A mini centrifuge needs a warning that users see each time they open its dome. The free place is the flat deck in front of the motor cover.

- Datum: the spin axis; x right, y back, in mm.
- The motor cover is round, with a radius of 36.5.
- The deck's flat ends at about y -67 in front and x ±47 beside the cover, at y -10.
- A hole for a switch finger, 4.4 x 6.6, lies at (-37, -56.5) and must stay open.
- The deck is plastic, and is wiped with 70% ethanol.
- Tubes spin above, so the part must lie flat and stay down.
- 20,000 a year.

What is left of the deck is a crescent, so the label is one too. Its inner edge follows the cover at a radius of 36.8 mm, 0.3 mm clear, so that it needn't be tucked under the rim. The outer edge follows a smooth curve through (±45, -9.5) and (0, -61.3). It stays on the flat and passes well inside the finger hole. In front this leaves 24.5 mm of depth for the warning.

Self-adhesive PVC film, 0.2 mm thick, lies flat on the deck and can be wiped. A steel-rule die cuts the whole outline in one stroke.

A wiping cloth can catch a sharp corner and lift it toward the tubes, so all four corners at the label's two ends are rounded to a radius of 2 mm.

The model, in build123d:

```python
"""Label."""

from build123d import *

COVER_R = 36.5
LABEL_T, LABEL_CORNER, LABEL_EDGE = 0.2, 2, [(45, -9.5), (42.7, -22), (34.7, -38.3), (21, -53.3), (0, -61.3)]

with BuildPart() as label:
    with BuildSketch():
        with BuildLine():
            edge = Spline(*LABEL_EDGE, *[(-x, y) for x, y in LABEL_EDGE[-2::-1]])
            Line(edge @ 1, edge @ 0)
        make_face()
        Circle(COVER_R + 0.3, mode=Mode.SUBTRACT)
    extrude(amount=LABEL_T)
    fillet(label.edges().filter_by(Axis.Z), LABEL_CORNER)  # a wiping cloth would catch sharp corners

result = label.part
```
